Low sun spoils the pictures our wire trolley takes, so a panel on each side must shade the view. Each panel is spread by a light frame that is swung by hand and meets wind and rain.

The frame is a straight 12 mm rod and a hoop of 6 mm rod standing on it. Measured along the rod from its hinge, the hoop's legs enter at 211 and 424 mm, and end inside it, 3.4 mm below its axis. They rise square to 18 mm above the rod's axis, then lean 9 degrees toward the hinge. The hoop's top is 239 mm above the axis, with bends of 12 mm radius at all corners.

The panel goes on before the hoop is fixed to the rod, and must come off for washing or replacement. 20 a year.

The frame can be taken apart, so the panel needs no eyelets or lacing: all four edges are tunnels, one for the rod and three for the hoop. The hoop is threaded through its three, and its legs are then put into the rod. For that the hoop must first be lifted by 6 + 3.4 = 9.4 mm. With all four tunnels stitched, they would give only about 2 mm, and the cloth would have to stretch by the other 7. So the rod's tunnel closes with 16 mm hook-and-loop tape instead of stitches, and is wrapped round the rod last, with the hoop in place.

It is cut flat from 1 mm fabric. Each edge is rolled over, with an 18 mm seam. The hoop's three seams are stitched down. The rod's seam carries one half of the tape and the cloth the other; closed, they are 2.4 mm thick, so with 0.1 mm of play this seam lies 2.5 mm off the cloth. The tunnels are 12.2 and 6.2 mm inside, 0.2 mm over the rods, so the cloth stays taut but still slides.

Tunnels only work on straight rod. The hoop's upper bends use up to 14 mm of each side, so the tunnels stop 15 mm short of the corners. At the foot they start 26 mm above the rod's axis, clear of the kink at 18. The rod's tunnel runs from 219 to 416 mm, 8 mm inside each leg.

The model, in CadQuery, with the tape closed:

```python
"""Shade cloth, drawn lying flat: x runs along the rod from its hinge, y is the height above the rod's axis, and the axes of rod and hoop lie at z = 0."""

import math
import cadquery as cq

TUBE_D = 12
HOOP_X = (211, 424)
HOOP_H = 239
HOOP_LEAN = 9
HOOP_D = 6
HOOP_KINK = 18
CLOTH_T, CLOTH_PLAY, SEAM_W, HEM_CORNER, HEM_FOOT, SLEEVE_IN = 1, 0.1, 18, 15, 26, 8
KINK_R, SEAM_KINK, SLEEVE_KINK, SEAM_SHORT = 2, 50, 30, 20
TAPE_W, TAPE_T = 16, 1.2  # hook-and-loop tape; the thickness is that of each half when closed
X = cq.Vector(1, 0, 0)
Z = cq.Vector(0, 0, 1)


def sin(degrees):
    return math.sin(math.radians(degrees))


def cos(degrees):
    return math.cos(math.radians(degrees))


def hoop_at(leg, z):
    """Where a leg of the hoop is at a height above the rod."""
    return cq.Vector(HOOP_X[leg] - (z - HOOP_KINK) * sin(HOOP_LEAN) / cos(HOOP_LEAN), z)


class Hem:
    """A tunnel along one edge of the cloth. Each fold is an angle, a mean radius and the flat after it; the seam then lies on the cloth, and is stitched to it, or taped at the rod."""

    def __init__(self, start, end, folds, short):
        self.start = start
        self.end = end
        self.folds = folds
        self.short = short  # by so much the seam is shorter at each end


HEM_R, SLEEVE_R, KINK_MEAN = (HOOP_D + CLOTH_T) / 2 + CLOTH_PLAY, (TUBE_D + CLOTH_T) / 2 + CLOTH_PLAY, KINK_R + CLOTH_T / 2
SEAM_Z = HEM_R - CLOTH_T - CLOTH_PLAY
TAPED_Z = SEAM_Z - 2 * TAPE_T  # the rod's seam leaves room for the tape


def slope(r, angle, level):
    """The flat that leads at this angle from a wrap of radius r to a kink that ends at a level off the wrap's axis."""
    return (r * cos(angle) - KINK_MEAN * (1 - cos(angle)) + level) / sin(angle)


HEM_FOLDS = [(180 + SEAM_KINK, HEM_R, slope(HEM_R, SEAM_KINK, SEAM_Z)), (-SEAM_KINK, KINK_MEAN, 1)]
SLEEVE_FOLDS = [(-SLEEVE_KINK, KINK_MEAN, slope(SLEEVE_R, SLEEVE_KINK, -HEM_R)), (SLEEVE_KINK + 180 + SEAM_KINK, SLEEVE_R, slope(SLEEVE_R, SEAM_KINK, TAPED_Z)), HEM_FOLDS[1]]
SLEEVE_X = (HOOP_X[0] + SLEEVE_IN, HOOP_X[1] - SLEEVE_IN)
SLEEVE_TOP = (KINK_MEAN + SLEEVE_R) * sin(SLEEVE_KINK) + SLEEVE_FOLDS[0][2] * cos(SLEEVE_KINK)
HEMS = [Hem(cq.Vector(SLEEVE_X[0], SLEEVE_TOP), cq.Vector(SLEEVE_X[1], SLEEVE_TOP), SLEEVE_FOLDS, SEAM_SHORT + 4),
        Hem(hoop_at(1, HEM_FOOT), hoop_at(1, HOOP_H - HEM_CORNER), HEM_FOLDS, 0),
        Hem(hoop_at(1, HOOP_H) - X * HEM_CORNER, hoop_at(0, HOOP_H) + X * HEM_CORNER, HEM_FOLDS, SEAM_SHORT),
        Hem(hoop_at(0, HOOP_H - HEM_CORNER), hoop_at(0, HEM_FOOT), HEM_FOLDS, 0)]
CLOTH_NECK = [cq.Vector(x, HEM_FOOT - SLEEVE_IN) for x in SLEEVE_X]
CLOTH_FIELD = [HEMS[0].start, HEMS[0].end, CLOTH_NECK[1], *(end for hem in HEMS[1:] for end in (hem.start, hem.end)), CLOTH_NECK[0]]

cloth = (
    cq.Workplane("XY", origin=(0, 0, HEM_R - CLOTH_T / 2))
    .polyline([(p.x, p.y) for p in CLOTH_FIELD])
    .close()
    .extrude(CLOTH_T)
)
for hem in HEMS:
    along, length = (hem.end - hem.start).normalized(), (hem.end - hem.start).Length
    middle = (hem.start + hem.end) * 0.5 + Z * HEM_R
    edge = cq.Workplane(cq.Plane(middle, along, along.cross(Z)))  # its normal is the way that the cloth runs on; its y is up
    for angle, r, flat in hem.folds:
        bend = math.copysign(r, angle)
        cloth = cloth.union(
            edge.rect(length, CLOTH_T).revolve(abs(angle), (0, -bend, 0), (math.copysign(1, angle), -bend, 0))
        )
        edge = edge.transformed(rotate=(angle, 0, 0), offset=(0, -bend, 0)).transformed(offset=(0, bend, 0))
        cloth = cloth.union(edge.rect(length, CLOTH_T).extrude(flat))
        edge = edge.transformed(offset=(0, 0, flat))
    seam = length - 2 * hem.short
    cloth = cloth.union(edge.rect(seam, CLOTH_T).extrude(SEAM_W))
    if hem is HEMS[0]:  # one half of the tape is sewn to the rod's seam, the other to the cloth
        for deep in (CLOTH_T / 2 + TAPE_T, CLOTH_T / 2 + 2 * TAPE_T + CLOTH_PLAY):
            tape = edge.transformed(offset=(0, TAPE_T / 2 - deep, (SEAM_W - TAPE_W) / 2))
            cloth = cloth.union(tape.rect(seam, TAPE_T).extrude(TAPE_W))

result = cloth
```
